It keeps air in and dirt out where a rod leaves an air cylinder. Lengths run outward from the gland's open front edge.

- Rod: 9.97 mm, ground, greased, up to 500 mm/s. The seal slides on over a cone that starts at 9.2 mm.
- Gland: 14.4 mm across, 3 mm deep, fitted from the front.
- A washer with a 12 mm hole, 0.5 mm thick, then closes the gland.
- With the rod in, its smooth part ends at 2.6 mm.
- Pressure: 1 to 10 bar from inside, with low drag at 1 bar.
- -20 to 80 °C; no PTFE or silicone.
- 8,000 a year.

One moulding does both jobs: a U-cup open toward the pressure, and a wiper on its outer side. TPU of 90 Shore A resists wear and dirt better than soft rubber, and the open gland means it need not be folded to fit.

The inner lip is 9.6 mm when free and the outer one 14.8 mm, so both press lightly until air enters the U and adds to it. The inner lip is 0.2 mm shorter, which lets the air in. Behind the lips the body stands 0.1 mm clear of the gland and of a 10 mm rod size, to keep drag down.

The cup is 2.8 mm long. An 11.6 mm neck passes through the washer and carries the 9.7 mm wiper out to 1.6 mm, 1 mm short of the end of the smooth rod.

The part in CadQuery (millimetres):

```python
"""Rod seal."""

import cadquery as cq

RETAINER_T = 0.5
ROD_D = 10
GLAND_D = 14.4
RETAINER_HOLE_D = 12
CUP_L, CUP_INNER_L, CUP_BACK_T = 2.8, 2.6, 1  # the shorter inner lip lets the air into the U
CUP_ROOT_T, CUP_LIP_T, CUP_EDGE = 0.6, 0.45, 0.4  # sealing edges lie CUP_EDGE behind the lips' ends
CUP_SQUEEZE, CUP_RELIEF, CUP_LEAD = 0.2, 0.1, 0.05  # a side: the edges press, the back and the lips' ends stand clear
WIPER_L, WIPER_TIP_T, WIPER_SQUEEZE = 1.6, 0.4, 0.15

rod, gland, neck = ROD_D / 2, GLAND_D / 2, RETAINER_HOLE_D / 2 - 2 * CUP_RELIEF
inner_end, outer_end = rod + CUP_LEAD, gland - CUP_LEAD
inner_back, outer_back = rod + CUP_RELIEF, gland - CUP_RELIEF

# Heel, outer lip, the open U, inner lip, wiper
profile = [
    (neck, 0), (outer_back, 0), (outer_back, -CUP_BACK_T), (gland + CUP_SQUEEZE, CUP_EDGE - CUP_L),
    (outer_end, -CUP_L), (outer_end - CUP_LIP_T, -CUP_L), (outer_back - CUP_ROOT_T, -CUP_BACK_T),
    (inner_back + CUP_ROOT_T, -CUP_BACK_T), (inner_end + CUP_LIP_T, -CUP_INNER_L), (inner_end, -CUP_INNER_L),
    (rod - CUP_SQUEEZE, CUP_EDGE - CUP_INNER_L), (inner_back, -CUP_BACK_T), (inner_back, RETAINER_T),
    (rod - WIPER_SQUEEZE, WIPER_L), (rod - WIPER_SQUEEZE + WIPER_TIP_T, WIPER_L), (neck, RETAINER_T),
]

result = cq.Workplane("XZ").polyline(profile).close().revolve(360, (0, 0, 0), (0, 1, 0))
```
